We want a shaft that takes a gearbox's torque to a track sprocket and keeps the track's pull off the gearbox. Distances z run outwards from the gearbox's face.

- Gearbox shaft: 14 mm, ending at z = 30, with a 5 mm key from z = 3.5 to 28.5.
- Gearbox's face: a 41 mm recess round the shaft, down to z = -2, inside a pilot that stands up to z = 3.
- Two 6005 bearings (bore 25): z = 3 to 15 and 22 to 34.
- Lip seal for 30 mm: z = 35 to 42, where the housing ends.
- Sprocket: seats at z = 51 and centres on a 48 mm register, 3 mm long. Six M5 screws on a 36 circle hold it, each inside a 7.98 mm dowel that projects 2.5 mm inwards past the seat.

The motor's peak is 25 N m, and the brake holds 30. A blow on the track puts 1 kN across the shaft at z = 58. It turns at 200 rpm. Water and mud reach the sprocket's end and must not get through to the gearbox. Make 200 a year.

I turn it from C45 bar as a hollow shaft with a flange, which fits over the gearbox's shaft and takes no extra length. The bearings' seat, the seal's land, the flange's rim and the bore are cut in one chucking; the sprocket's face and the plug's seat take a second, trued on the bearings' seat.

The bearings' seat is 25.01 mm, held between a shoulder at z = 34 and a circlip groove at the inner end. The blow acts 30 mm beyond the outer bearing's middle. On a 25 mm tube with a 14 mm bore that is 22 MPa, so stiffness and fits matter more than strength. The seal runs on a ground 30 mm land. Mud under the lip would groove soft C45, which has about 200 HB, so the land is induction hardened to 55 HRC, about 560 HB, before it is ground. The hard case is 1 mm deep in a wall of at least 5.4 mm, so the bore and keyway stay soft. The heat may move the bearings' seat, so the first chucking leaves 0.2 mm on both diameters, and seat and land are ground together, trued on the bore. The second chucking and the flange's holes come after that.

The 5 mm keyway is broached right through. At 30 N m the key's flank carries 4.3 kN, or about 107 MPa over 20 x 2 mm. Since bore and keyway would let water in, the outer end has a 22 mm seat, 5 deep, for a pressed core plug.

The flange is 48 mm across and 8 thick, 1 mm clear of the housing. Its six M5 threads have 8.1 mm counterbores, 2.5 deep, for the dowels.

The part in CadQuery (millimetres):

```python
"""Drive shaft. Hollow, with a DIN 6885 keyway for the gearbox's shaft; a core plug shuts bore and keyway outboard."""

import cadquery as cq

LEAD_IN = 0.5
DRIVE_BEARING = (25, 47, 12, 32)  # 6005
BEARING_AT, BEARING_GAP = 3, 7
SHAFT_SEAT = DRIVE_BEARING[0] + 0.01
BEARING_END = BEARING_AT + 2 * DRIVE_BEARING[2] + BEARING_GAP
SEAL = (30, 42, 7)  # DIN 3760; the shaft's land is induction hardened to 55 HRC, then ground
GEAR_SHAFT = 14
GEAR_KEY = 5
GEAR_KEYWAY = GEAR_SHAFT / 2 + 2.3  # DIN 6885, from the axis
CLIP_GROOVE, CLIP_THICK = 23.9, 1.2  # DIN 471 for a 25 mm shaft
SHAFT_START, SHAFT_FLANGE_D, SHAFT_FLANGE, SHAFT_END, HUB_PCD = -0.5, 48, 8, 51, 36
PLUG_D, PLUG_DEEP = 22, 5  # DIN 443 core plug
DOWEL_SUNK = 2.5
DOWEL_HOLES = (7.9, 8.1)


def half_section(points):
    """The (radius, height) outline of a round piece, ready to revolve about Z."""
    return cq.Workplane("XZ").polyline(points).close()


r, seal, flange, c = SHAFT_SEAT / 2, SEAL[0] / 2, SHAFT_FLANGE_D / 2, LEAD_IN
groove, neck = BEARING_AT - CLIP_THICK - 0.1, SHAFT_END - SHAFT_FLANGE
shaft = half_section([
    (GEAR_SHAFT / 2 + c, SHAFT_START), (r - c, SHAFT_START), (r, SHAFT_START + c),
    (r, groove), (CLIP_GROOVE / 2, groove), (CLIP_GROOVE / 2, BEARING_AT), (r, BEARING_AT),
    (r, BEARING_END), (seal - c, BEARING_END), (seal, BEARING_END + 1.4),
    (seal, neck), (flange, neck), (flange, SHAFT_END - c), (flange - c, SHAFT_END),
    (PLUG_D / 2 + c, SHAFT_END), (PLUG_D / 2, SHAFT_END - c),
    (PLUG_D / 2, SHAFT_END - PLUG_DEEP), (GEAR_SHAFT / 2, SHAFT_END - PLUG_DEEP),
    (GEAR_SHAFT / 2, SHAFT_START + c),
]).revolve(360, (0, 0, 0), (0, 1, 0))

keyway = cq.Workplane("XY").box(GEAR_KEYWAY, GEAR_KEY, 3 * SHAFT_END, centered=(False, True, True))
shaft = shaft.cut(keyway)

shaft = (
    shaft.faces(">Z").workplane(origin=(0, 0, SHAFT_END))
    .polarArray(HUB_PCD / 2, 0, 360, 6)
    .cboreHole(5, DOWEL_HOLES[1], DOWEL_SUNK, SHAFT_FLANGE + 1)  # M5
)

result = shaft
```
